- Passes the drive from an upright spindle to the horizontal wheel axle of a robot vacuum, slowing it by 1.29 to 1.
- Datum: the point where the two axes cross at 90°.
- Mate: nylon bevel pinion, 14 teeth, module 0.7, pressure angle 20°, teeth from 4.4 mm along the spindle.
- Axle: steel, with a knurled 3 mm seat from 3.43 to 11.43 mm; a 4.2 mm collar ends at 3.43 mm.
- The axle's bearing begins at 15.3 mm.
- Housing floor: 8 mm from the axle's centre line.
- Torque: 16 mN m running, 69 mN m stalled, at 133 rpm.
- Greased once. Yearly need: 200,000.

A ratio of 1.29 against 14 teeth asks for 18. I mould the wheel in acetal, which runs well on a nylon pinion and needs no cutting.

- The small end of the teeth sits at 3.43 mm, against the axle's collar, so pressing the wheel home also sets the mesh.
- A cylinder of 13.6 mm trims the outer ends of the teeth. That leaves 1.2 mm to the housing's floor.
- The hub runs back to 15.1 mm, 0.2 mm short of the bearing, and so limits the axle's end play on that side.
- The bore is 2.96 mm, a light press on the 3 mm seat before the knurl bites. At a mean pitch radius of about 5.6 mm, the stalled torque puts 69 / 5.6 = 12 N on the teeth.
- The gate lies on the small end, outside the collar, where its scar touches nothing.

CAD program (CadQuery, mm):

```python
"""Bevel wheel."""

import math
import cadquery as cq

DRAFT = 1
GRIP = 0.02
LEAD = 0.3  # chamfer at the mouth of a bore
WHEEL_W = 10
WHEEL_X = 24
AXLE_SEAT = (3, 8)
BACKLASH, PRESSURE = 0.1, math.radians(20)
BEVEL_MODULE, BEVEL_TEETH, BEVEL_HEELS = 0.7, (14, 18), (6.8, 6.4)
BEVEL_TOES = [0.7 * BEVEL_MODULE * mate / 2 for mate in reversed(BEVEL_TEETH)]  # from the cones' apex


def polar(r, angle):
    return r * math.cos(math.radians(angle)), r * math.sin(math.radians(angle))


def bore(d, mouth, end, lead=LEAD):
    """A hole for a shaft, with a lead-in."""
    way = math.copysign(1, end - mouth)
    return (
        cq.Workplane("XZ")
        .polyline([(0, mouth), (d / 2 + lead, mouth), (d / 2, mouth + lead * way), (d / 2, end), (0, end)])
        .close()
        .revolve(360, (0, 0, 0), (0, 1, 0))
    )


def gear_outline(teeth, module, cone, z):
    """Involute teeth, one on +x: the section at z of a bevel gear with this pitch cone's angle and its apex at the origin."""
    pitch = module * teeth / 2 / math.cos(cone)
    base, root, tip = pitch * math.cos(PRESSURE), pitch - 1.25 * module, pitch + module
    slant = module * teeth / 2 / math.sin(cone)
    distance = module * teeth / 2 / math.tan(cone)
    involute = lambda angle: math.tan(angle) - angle

    def point(r, side, tooth):
        half = (math.pi * module - BACKLASH) / 4 / pitch + involute(PRESSURE) - involute(math.acos(min(base / r, 1)))
        r = slant * math.cos(cone) * math.tan(cone + math.atan((r - pitch) / slant))
        return polar(r * z / distance, 360 * tooth / teeth + side * math.degrees(half) / math.cos(cone))

    middle = 0.6 * base + 0.4 * tip
    outline = cq.Workplane("XY", origin=(0, 0, z)).moveTo(*point(root, -1, 0))
    for k in range(teeth):
        outline = (
            outline.lineTo(*point(base, -1, k))
            .threePointArc(point(middle, -1, k), point(tip, -1, k))
            .lineTo(*point(tip, 1, k))
            .threePointArc(point(middle, 1, k), point(base, 1, k))
            .lineTo(*point(root, 1, k))
        )
        if k < teeth - 1:
            outline = outline.lineTo(*point(root, -1, k + 1))
    return outline.close().val()


def bevel_gear(teeth, mate, toe, heel, rim_r, hub_d, hub_z):
    """Teeth and hub. The cones' apex is the origin."""
    cone = math.atan(teeth / mate)
    sections = [gear_outline(teeth, BEVEL_MODULE, cone, z) for z in (toe, heel)]
    rim = cq.Workplane("XY").circle(rim_r).extrude(heel)
    hub = cq.Workplane("XY", origin=(0, 0, heel)).circle(hub_d / 2).extrude(hub_z - heel, taper=DRAFT)
    return cq.Workplane(obj=cq.Solid.makeLoft(sections, True)).intersect(rim).union(hub)


end = WHEEL_X - WHEEL_W / 2 - 3.9
gear = bevel_gear(*BEVEL_TEETH[::-1], BEVEL_TOES[1], BEVEL_HEELS[1], 6.8, 6.6, end)
result = gear.cut(bore(AXLE_SEAT[0] - 2 * GRIP, BEVEL_TOES[1], end))
```
